- **Function:** one servo works both ailerons of a small airplane through this double arm. They should rise about as far as they fall, some 40°.
- **Datum:** the servo's axis, X to the left, Y aft, in mm.
- **Servo:** a 14 mm disc under the arm, with two 1.5 mm pins at X ±5 and a 2 mm screw in the middle. Stall torque is 0.16 N m.
- **Pushrods:** each starts at a swivelling stopper with a 2 mm stud on the arm, and ends at a horn at X ±83, Y 181. The horn's lever is 14, and the servo should turn about 30° for full throw.
- **Room:** a 9 mm upright foam sheet stands over the axis. Its opening runs from 15 ahead to 8 behind, and leaves 4 above the disc.
- **Yearly need:** 5.

A 40° throw moves the horn's hole by 14 × sin 40° = 9 mm. At 30° of servo travel that takes a radius of 9 / sin 30° = 18 mm; the stoppers sit at 17.5 mm.

The pushrods run outward at about 19° from the Y axis. A straight arm would meet them off square, and the two ailerons would move unequally. Both ends are therefore swept forward by 17°, within about 2° of square.

At stall a stopper sees 0.16 / 0.0175 = 9 N. With 12.5 mm of lever to the pin hole and a section 10 mm deep and 1.5 mm thick, that is about 5 MPa. Plywood of 1.5 mm is plenty, and leaves headroom under the foam. It is laser-cut with all its holes: 2.2 mm for studs and screw, and 1.6 mm for the pins. Two more 1.6 mm holes at 13 mm radius can be opened out for the studs, for a smaller throw.

The part in FreeCAD (millimetres):

```python
"""Aileron arm. Both ends are swept forward, square to their pushrods, so that the ailerons rise as far as they fall."""

import math
import FreeCAD as App
import Part
from FreeCAD import Vector

ply = 1.5
arm_pin_x = 5
aileron_arm_r = 17.5
aileron_arm_sweep = 17
spare_hole_r = 13               # for a smaller throw
pin_hole = 1.6


def sin(degrees):
    return math.sin(math.radians(degrees))


def cos(degrees):
    return math.cos(math.radians(degrees))


def mirrored(corners):
    return [(-c[0], *c[1:]) for c in reversed(corners)]


arm_eye = (aileron_arm_r * cos(aileron_arm_sweep), -aileron_arm_r * sin(aileron_arm_sweep))


def outline(corners):
    points = [Vector(x, y, 0) for x, y, radius in corners]
    arcs = []
    for i, (x, y, radius) in enumerate(corners):
        corner = points[i]
        back = (points[i - 1] - corner).normalize()
        ahead = (points[(i + 1) % len(points)] - corner).normalize()
        half_angle = back.getAngle(ahead) / 2
        setback = radius / math.tan(half_angle)
        middle = (back + ahead).normalize() * (radius / math.sin(half_angle) - radius)
        arcs.append((corner + back * setback, corner + middle, corner + ahead * setback))
    edges = []
    for i, (start, middle, end) in enumerate(arcs):
        edges.append(Part.LineSegment(arcs[i - 1][2], start).toShape())
        edges.append(Part.Arc(start, middle, end).toShape())
    return Part.Face(Part.Wire(edges))


def hole(x, y, radius):
    return Part.makeCylinder(radius, ply, Vector(x, y, 0))


half_w, out = 5, Vector(*arm_eye, 0).normalize()
tip = [out * (aileron_arm_r + 4) + Vector(-out.y, out.x, 0) * (half_w * way) for way in (-1, 1)]
end, waist, spare = [(p.x, p.y, 4) for p in tip], half_w / cos(aileron_arm_sweep), (out.x * spare_hole_r, out.y * spare_hole_r)
arm = outline([(0, -waist, 8), *end, (0, waist, 8), *mirrored(end)]).extrude(Vector(0, 0, ply))
holes = [hole(x, y, 1.1) for x, y in (arm_eye, (0, 0), *mirrored([arm_eye]))]
holes += [hole(x, 0, pin_hole / 2) for x in (-arm_pin_x, arm_pin_x)]
holes += [hole(x, y, pin_hole / 2) for x, y in (spare, *mirrored([spare]))]

result = arm.cut(holes)
Part.show(result)
```
